A reducer hangs between two bridge beams with its shaft upward, and drives a carriage along a rack. You design the plate that carries it. Datum is the shaft's axis; x points to the rack, and z = 0 is the reducer's flange.

The reducer is 100 mm square with a 90 mm pilot and four M8 threads on a 120 mm circle, at 45°. With motor it weighs about 11 kg. The plate hangs from a steel post, 50 mm in x by 120 mm in y, centred at x = -80; its lower face is at z = 20 and has M12 threads at y = ±45. A beam wall stands at x = 55.

The rack's pitch line is at x = 32, where the teeth push up to 2.9 kN along y, either way, and with it up to 1.1 kN back from the rack along x. The fitter must be able to shift the pinion 2 mm each way in x, and it must then stay put. 40 a year.

The plate fills the 20 mm between flange and post, so S235 of that thickness fits without packing. It runs from the post's outer edge, x = -105, to x = 50, level with the reducer. That leaves 5 mm to the beam, or 2.25 mm with the plate pushed fully across, as the screws' play in the slots adds 0.75 mm to the 2 mm.

Two slots, 13.5 mm wide with 4 mm between end centres, let it slide along x under M12 screws. Friction alone shouldn't hold the setting: the teeth pull 112 mm from the post's middle, which makes 2.9 x 0.112 = 0.32 kN m. Two 8 mm dowels, set diagonally about 49 mm apart, take that and the pushes along y and x, up to about 8.0 kN each. Their holes are reamed with the post once the play is right.

The outline is plasma-cut. The pilot bore, screw holes and slots are milled in one set-up, which keeps them true to one another. The shaft stands only as square as the plate's two faces are parallel, so the fitter checks the teeth's contact before reaming. A 1 mm chamfer below guides the pilot in.

The part in CadQuery (millimetres):

```python
"""Y drive plate. Slides in its slots to set the pinion's play, and is then dowelled."""

import cadquery as cq

PLATE = 20
CLEAR = {6: 6.6, 8: 9, 10: 11, 12: 13.5, 16: 17.5, 20: 22}  # ISO 273 clearance holes
LEAD_IN = 1  # at the mouth of a spigot's bore

DOWEL_HOLE = 7.99
ADJUST = 4  # slots that set each pinion's play
Y_PINION = (180, 470)
HANGER = (50, 120)  # the Y drive hangs between the beams
HANGER_X = 100
HANGER_BOLTS = 45
HANGER_PINS = [(-14, -20), (14, 20)]


def moved(points, x, y):
    return [(u + x, v + y) for u, v in points]


HANGER_TAPS = [(0, -HANGER_BOLTS), (0, HANGER_BOLTS)]

frame, pilot, bolt_circle = 100, 90, 120
back = HANGER_X - Y_PINION[0]

# Plate with the reducer's bore
piece = (
    cq.Workplane("XY", origin=(back - HANGER[0] / 2, 0, 0))
    .box(frame / 2 - back + HANGER[0] / 2, HANGER[1], PLATE, centered=(False, True, False))
    .edges("|Z")
    .fillet(5)
    .faces(">Z")
    .workplane(origin=(0, 0, PLATE))
    .hole(pilot)
)

# The chamfer at the mouth of a bore that takes a spigot
piece = piece.faces("<Z").edges(cq.selectors.RadiusNthSelector(-1)).chamfer(LEAD_IN)

# Reducer bolts, dowels and adjustment slots
piece = (
    piece.faces(">Z")
    .workplane(origin=(0, 0, PLATE))
    .polarArray(bolt_circle / 2, 45, 360, 4)
    .hole(CLEAR[8])
    .pushPoints(moved(HANGER_PINS, back, 0))
    .hole(DOWEL_HOLE)
    .pushPoints(moved(HANGER_TAPS, back, 0))
    .slot2D(ADJUST + CLEAR[12], CLEAR[12])
    .cutThruAll()
)

result = piece
```
